Clamps the inner rings of a spindle's front bearings, deep inside a turning sleeve, and comes off again when the bearings are changed.

- Shaft thread M24 x 1. It begins 1 mm ahead of the face that the nut presses on.
- The sleeve around the nut has a 33 mm bore.
- A collet nut on the same thread stands 9 mm ahead of that face, and must be able to move back by 4.5 mm.
- Tightening: 25 Nm, for about 7 kN of clamping force.
- The key can only come from the front, in the space between thread and sleeve.
- The clamping face must be square to the thread, since it loads the bearings.
- 16,000 rpm.

Length is the tight limit: 9 - 4.5 leaves 4.5 mm. I make the nut 4.2 mm long. Its first millimetre lies over the thread's relief, so about 3.2 mm engages. With half of that as shear area, 7,000 / (3.14 x 23.35 x 1.6) gives 60 MPa, easy for heat-treated 42CrMo4.

There is no room for a spanner on the outside. Six slots in the front face, 3.2 mm wide and 2 mm deep, take the pins of a tubular key. They are open outward and end 1.2 mm short of the thread.

The 32 mm outside clears the sleeve by 0.5 mm all round. Thread and clamping face are turned in one chucking, which keeps them square to each other; a tilted face would bend the shaft. The nut is blackened against rust.

Friction alone would not surely keep the nut from working loose. The clamped parts give by only about 0.01 mm, so on a 1 mm pitch about 4 degrees of back-turn lose the whole clamping force. There is no length for a locking screw, so I secure the nut with medium-strength threadlocker, on threads cleaned of oil. It is put on sparingly with a needle, only on the rearmost 3 mm of the shaft's thread, and any that stands ahead of the tightened nut is wiped off before it cures: the collet nut must still run freely on the same thread. The tubular key can still undo it when the bearings are changed.

The model, in CadQuery:

```python
"""Bearing lock nut."""

import cadquery as cq

EDGE = 0.3  # broken edges
LOCK_NUT_D, LOCK_NUT_L, LOCK_SLOTS, LOCK_SLOT_W, LOCK_SLOT_R, LOCK_SLOT_DEPTH = 32, 4.2, 6, 3.2, 14.8, 2
NOSE_THREAD = 24  # threadlocker on the rearmost 3 mm of the shaft's thread secures the nut


nut = (
    cq.Workplane("XZ")
    .circle(LOCK_NUT_D / 2)
    .circle(NOSE_THREAD / 2)
    .extrude(-LOCK_NUT_L)
    .edges("%CIRCLE")
    .chamfer(EDGE)
)

nut = (
    nut.copyWorkplane(cq.Workplane("XZ", origin=(0, LOCK_NUT_L, 0)))  # slots for the key's pins
    .polarArray(LOCK_SLOT_R + LOCK_SLOT_W / 2, 0, 360, LOCK_SLOTS)
    .slot2D(2 * LOCK_SLOT_W, LOCK_SLOT_W)
    .cutBlind(LOCK_SLOT_DEPTH)
)

result = nut
```
